The tether of a sewer robot ends in a plug that must be locked to its socket by hand, in gloves, and freed again when grit has jammed it. Measured from the socket's flange face, the socket has an M56 x 2 outside thread from 4 to 17 mm. The seated plug then shows a collar of 52.5 mm diameter from 17 to 27, and behind it a 47 mm body with side fittings from 41 mm on. The plug's key begins to enter 8 mm before the plug is home, no thread may grip earlier than that, and the part must stay captive on the plug. A rope takes the tether's pull, so only 0.5 bar of air on a 36 mm seal pushes the plug out. One per robot makes 40 a year.

The air pushes with only 51 N, so hands, grit and the order of engagement shape this nut. I turn it from 6061 and anodise it.

It is 29 mm long and 72 mm in diameter, a size a glove can grip. An inner lip of 47.5 mm bore bears on the rear of the plug's collar and keeps the nut on the plug. The thread starts 10 mm from the flange face, so it has 7 mm to engage, less than the key's 8. The nut can also slide back 9 mm before it meets the side fittings, which takes it clear of the socket's thread while the key is being found.

Ahead of the thread a plain skirt of 56.5 mm bore covers the rest of the socket's thread, 3 mm short of the flange. Two blind 6 mm holes, 4 mm deep in an 8 mm wall, take a hook spanner when the nut is stuck.

The model, in build123d:

```python
"""Ring nut. z points from the socket to the plug's rear; the socket's flange face lies at z = 13."""

from functools import cache
from build123d import *

PLUG_D = 47
NUT_THREAD, PLUG_COLLAR, NUT_END = 23, 40, 45  # the key goes in 8, the thread 7, and the nut slides back 9


def radial(r, angle, z):
    return Rot(0, 0, angle) * Pos(r, 0, z) * Rot(0, 90, 0)


def section_of(*points):
    """Half section of a round piece, from (diameter, z) pairs."""
    with BuildSketch(Plane.XZ) as half:
        with BuildLine():
            Polyline(*[(d / 2, z) for d, z in points], close=True)
        make_face()
    return half.sketch


@cache
def round_piece(*points):
    with BuildPart() as piece:
        revolve(section_of(*points), Axis.Z)
    return piece.part


def cut_round(places, *points):
    tool = round_piece(*points)
    with Locations(*places):
        add(tool, mode=Mode.SUBTRACT)


def pointed(places, d, depth, cone=0.18):
    cut_round(places, (0, 0), (d, 0), (d, -depth), (0, -depth - cone * d))


with BuildPart() as nut:
    revolve(section_of((56.5, 16), (70, 16), (72, 17), (72, NUT_END - 5), (62, NUT_END), (PLUG_D + 0.5, NUT_END), (PLUG_D + 0.5, PLUG_COLLAR), (56.5, PLUG_COLLAR), (56.5, 31),
                       (56, 31), (56, NUT_THREAD), (56.5, NUT_THREAD)), Axis.Z)
    pointed([radial(36, a, 24) for a in (45, 225)], 6, 4, cone=0.3)  # for a hook spanner

result = nut.part
```
